In a small brushed gearmotor for a robot vacuum's side brush, this wheel takes the drive from the motor pinion and passes it on, slowed. Heights are from the module's underside.

- Input: brass pinion, 12 teeth, module 0.5, 20°, profile shift +0.3, at z 23.2 to 27.2, 10.5 mm away. Ratio 2.5 to 1.
- Output: acetal wheel, 40 teeth, module 0.5, shift -0.3, at z 21.2 to 24.1, 13.5 mm away.
- Runs free on a fixed 2 mm steel pin, between boss faces at z 20.95 and 27.4.
- The housing leaves a round space 16.8 mm across above z 25.
- Pinion: 7,200 rpm unloaded, 17.5 mN m stalled.
- Greased once, for life.
- 1,000,000 a year.

The centre distances fix the teeth: 30 against the pinion, and 14 against the 40-tooth wheel. At stall the small wheel carries 17.5 x 2.5 = 44 mN m, or 12.5 N at its 3.5 mm pitch radius. That is light enough for plastic, so both wheels are one injection moulding. PA6 makes an unlike pair with the acetal wheel.

A 14-tooth wheel at 20° would be undercut, so it is shifted by +0.3, and the large wheel by -0.3 to suit the pinion. The large wheel starts at z 24.5, 0.4 mm above the mating wheel. Its tips measure 15.7 mm, inside the housing's space.

A ring recess 1.2 mm deep in the top leaves a web and a rim of about 1.4 mm each, so that the teeth cool evenly and stay round. The 2.1 mm bore guides the wheel over more than 5 mm to keep it steady, with 0.35 mm of end float. A well 3 mm across and 0.6 mm deep at its top stores grease.

CAD program (CadQuery, mm):

```python
"""First gear."""

import math
import cadquery as cq

DRAFT = 0.6
MODULE = 0.5
PRESSURE_ANGLE = 20
BACKLASH = 0.1
SHIFT = 0.3
FIRST_TEETH = (30, 14)
FIRST_Z = (21, 24.5, 27.1)  # foot of the small wheel, foot and top of the large one
GEAR_HUB_D = 5.2
PIN_RUN_D = 2.1
WELL_OF_GREASE = (3, 0.6)  # across, deep: round the pin in each free wheel's hub


def polar(r, angle):
    return (r * math.cos(math.radians(angle)), r * math.sin(math.radians(angle)))


def turned(profile):
    """A profile of (radius, z) revolved about an upright axis."""
    return cq.Workplane("XZ").polyline(profile).close().revolve(360, (0, 0), (0, 1))


def ring(r0, r1, z0, z1):
    """A drafted ring that thins from z0 toward z1."""
    lean = abs(z1 - z0) * math.tan(math.radians(DRAFT))
    return turned([(r0, z0), (r1, z0), (r1 - lean, z1), (r0 + lean, z1)])


def teeth(count, z0, z1, shift=0.0, module=MODULE):
    """An involute wheel with rounded roots and a tooth on +x."""
    pitch_r, pressure = module * count / 2, math.radians(PRESSURE_ANGLE)
    base_r, tip_r, root_r = pitch_r * math.cos(pressure), pitch_r + module * (1 + shift), pitch_r - module * (1.25 - shift)
    thick = module * (math.pi / 2 + 2 * shift * math.tan(pressure) - BACKLASH / MODULE / 2)

    def half(r):
        roll = math.acos(min(base_r / r, 1))
        return math.degrees(thick / (2 * pitch_r) + math.tan(pressure) - pressure - math.tan(roll) + roll)

    foot_r = max(base_r, root_r + 0.3 * module)
    mid_r = 0.6 * foot_r + 0.4 * tip_r
    step = 360 / count
    plan = cq.Workplane("XY", origin=(0, 0, z0)).moveTo(*polar(foot_r, -half(foot_r)))
    for k in range(count):
        a = k * step
        plan = (
            plan.threePointArc(polar(mid_r, a - half(mid_r)), polar(tip_r, a - half(tip_r)))
            .lineTo(*polar(tip_r, a + half(tip_r)))
            .threePointArc(polar(mid_r, a + half(mid_r)), polar(foot_r, a + half(foot_r)))
            .threePointArc(polar(root_r, a + step / 2), polar(foot_r, a + step - half(foot_r)))
        )
    return plan.close().extrude(z1 - z0)


def running_bore(z0, z1, lead=0.3):
    """A wheel's bore, with its well of grease at z0 and a lead-in at z1."""
    up = math.copysign(1, z0 - z1)
    bore_r, well_r = PIN_RUN_D / 2, WELL_OF_GREASE[0] / 2
    well_z = z0 - up * WELL_OF_GREASE[1]
    return turned([
        (0, z1),
        (bore_r + lead, z1),
        (bore_r, z1 + up * lead),
        (bore_r, well_z),
        (well_r, well_z),
        (well_r, z0),
        (0, z0),
    ])


foot, step, top = FIRST_Z
result = (
    teeth(FIRST_TEETH[1], foot, step, SHIFT)
    .union(teeth(FIRST_TEETH[0], step, top, -SHIFT))
    .cut(ring(GEAR_HUB_D / 2, 5.3, top, top - 1.2))
    .cut(running_bore(top, foot))
)
```
